Once a transformer's core and coils stand in their tank, four adjustable stops, one at each upper corner, are run out against pads on the tank wall to brace them. Each works in a bracket whose outer face is the datum: an M24 threaded sleeve lies from 10 to 75 mm behind it, a 4 mm washer and a 21.5 mm high M24 lock nut sit in front, and the pad is 60 mm in front and square to the axis. The stop must draw back 30 mm from the pad while the load is lowered, it is fitted from the pad's side, and a fitter sets it by spanner with the pad in the way; the thrust is an estimated 5 kN, it stays in oil for decades, and 480 are needed a year.

A plain M24 screw gives both the 30 mm of travel and the thrust. It is turned from C45 bar, 160 mm long.

The pad blocks the outer end, so the spanner's hexagon is at the inner end. It measures 17 mm across flats and 19.6 mm across corners, less than the 20.8 mm bore of an M24 thread. The screw can therefore go in from the pad's side, hexagon first, right through the sleeve.

The thread is 138 mm long. Run out to the pad, it needs 60 mm in front of the bracket and 75 mm to the back of the sleeve, 135 mm in all, so the whole sleeve still holds it. Drawn back, the tip stands 30 mm out, just past the washer and nut.

At the thread's root, 20.3 mm across, 5 kN gives 5,000 / 324 = 15 MPa. Chamfers of 2 mm at both ends of the thread help it to start.

The model, in CadQuery:

```python
"""Jack screw, from its tip at z = 0, which meets the pad, to the spanner's hexagon at the inner end.

The bracket's outer face lies at z = 30 with the screw drawn back, and at z = 60 with it run out to the pad.
"""

import math

import cadquery as cq

SCREW_D, SCREW_CHAMFER, SPANNER = 24, 2, (17, 22)  # the hexagon: across flats, length
JACK_L = 160
length = JACK_L

shoulder = length - SPANNER[1]

result = (
    cq.Workplane("XY")
    .circle(SCREW_D / 2)
    .extrude(shoulder)
    .faces("<Z or >Z")
    .edges()
    .chamfer(SCREW_CHAMFER)
    .union(
        cq.Workplane("XY", origin=(0, 0, shoulder))
        .polygon(6, SPANNER[0] / math.cos(math.pi / 6))
        .extrude(SPANNER[1])
    )
)
```
